Under the deck of a small transport robot, one beam across the width passes the load to two uprights. Datum: the uprights' front face on the robot's centre line, at the height of the space's floor; x right, y forward, z up.

The space is 28.3 mm high, with the deck's underside on top. Two steel beams run fore and aft, with their webs' inner faces at x = ±115; each brings up to 265 N. The uprights, at x = ±40, are bolted on with M6 at z = 13.8, from behind; nobody can hold a nut in front. The deck has a hatch opening that ends at y = 21.5. The loose hatch needs a ledge there, and the deck's edge needs support. At x = 0 a thin plate comes in from the front and is attached to this beam. 

It is indoors. 300 a year.

A channel that opens forward gives a flat web for the uprights and lets the plate in at the front. It is laser cut from 2 mm DC01, folded twice, and welded between the two long beams, so it is 230 mm long. It fills the height of 28.3 mm.

The upper flange is 42 mm wide, because it has two jobs: the first 21.5 mm are the hatch's ledge, and the remaining 20.5 mm carry the deck's edge and its weld. The lower flange is 26 mm.

Each end load acts 75 mm outside its upright: 265 x 75 = 19.9 N m. The section modulus is about 1,500 mm³, which gives 13 MPa.

The web has two 8.7 mm holes for pressed-in M6 nuts, so the screws can be driven from behind alone. The holes lie close to the neutral axis, where they cost little strength.

CAD program (OpenSCAD, mm):

```openscad
// Cross beam. A channel that opens forward; the uprights are bolted to its web.

$fn = 96;
eps = 0.01;

TOP_Z = 367;
LIP_Z = 335;
SKIN = 1.2;
HEAVY = 2;
DECK_T = 2.5;
DECK_Z = TOP_Z - DECK_T;
CEILING_Z = LIP_Z + SKIN;
SIDES = [1, -1];  // right, left
CLINCH_HOLE = 8.7;  // M6 clinch nut
BEAM_H = DECK_Z - CEILING_Z;
BEAM_X = 115;
BEAM_FOOT = 26;
BEAM_BOLT_Z = 350;
CROSS_TOP = 42;
UPRIGHT_X = 40;

// Rounded outline of the bends, set in from the outer faces; it runs on past the flanges.
module bends(inset) {
    r = 2 * HEAVY;
    offset(r = r - inset)
        translate([r, r])
            square([CROSS_TOP, BEAM_H - 2 * r]);
}

// Section of the folded sheet. The inside radii are HEAVY.
module section() {
    intersection() {
        difference() {
            bends(0);
            bends(HEAVY);
        }
        union() {
            square([BEAM_FOOT, BEAM_H]);
            translate([0, BEAM_H / 2])
                square([CROSS_TOP, BEAM_H / 2]);
        }
    }
}

module beam() {
    difference() {
        rotate([90, 0, 90])
            linear_extrude(2 * BEAM_X, center = true)
                section();
        for (s = SIDES)
            translate([s * UPRIGHT_X, -eps, BEAM_BOLT_Z - CEILING_Z])
                rotate([-90, 0, 0])
                    cylinder(d = CLINCH_HOLE, h = HEAVY + 2 * eps);
    }
}

beam();
```
